In the base of a stacked battery, a copper bar joins two live contacts under a connector socket. This part shuts the bar in.

- Datum: the socket's underside, midway between the live contacts; depths downward.
- Contacts at y ±12, in tubes 14 mm across. The bar, 38 x 14, lies from 12 to 14 deep; its screw heads reach 18.7.
- Round the underside runs a skirt, 4.5 deep and 21 wide inside. The part is sealed into it.
- Keep clear of the earth contact's tube, which begins at y -29, and of signal wires from y 30 on.
- A steel floor lies 22.6 deep. The socket floats 1 mm each way and takes the part along.
- Up to 64 x 3.65 = 234 V, and 50 A. The part must insulate and must not feed a flame.
- The base is open to damp and dust; -10 to 55 °C.
- 20,000 a year.

The bar needs a closed, insulating cover on five sides, so I mould a cup. Flame-retardant polycarbonate insulates, and is tough enough for thin walls.

The cup is 46 mm long. It takes in the two live tubes, and ends 6 mm short of the earth contact's tube and 7 mm short of the signal wires, which stay reachable. It is 19.8 mm wide at its rim. In the 21 mm skirt that leaves 0.6 mm on each side for sealant.

Height is tight. The cup is 21 mm high with a 1.5 mm floor, so its inside is 19.5 deep. The screw heads clear that floor by 0.8 mm, and the cup clears the steel by 1.6 mm. It hangs free and follows the socket's float.

The walls are 1.5 mm as well, which keeps the thickness even for moulding. They have 1° of draft, and at the bar's depth still leave over 1 mm beside it.

The model, in CadQuery:

```python
"""Bridge cup. Sealed to the socket's underside, it shuts the live bridge in.

z = 0 is the outer face of its floor; its rim, at z = 21, lies on the socket's underside.
"""

import cadquery as cq

DRAFT = 1
ROOT_R = 0.6
BRIDGE_CUP = (19.8, 46, 4)
CUP_H = 21
CUP_WALL = 1.5


def grown(size, by):
    """A rounded rectangle's width, height and radius, larger by so much all round."""
    return size[0] + 2 * by, size[1] + 2 * by, max(size[2] + by, 0.5)


def hollow(size, depth, draft, r):
    """What a mould's core leaves free: drafted, with a radius round its floor."""
    width, height, corner_r = size
    return (
        cq.Workplane("XY", origin=(0, 0, CUP_H))
        .placeSketch(cq.Sketch().rect(width, height).vertices().fillet(corner_r))
        .extrude(-depth, taper=draft)
        .faces("<Z")
        .edges()
        .fillet(r)
    )


cup = hollow(BRIDGE_CUP, CUP_H, DRAFT, ROOT_R + CUP_WALL).cut(
    hollow(grown(BRIDGE_CUP, -CUP_WALL), CUP_H - CUP_WALL, DRAFT, ROOT_R)
)

result = cup
```
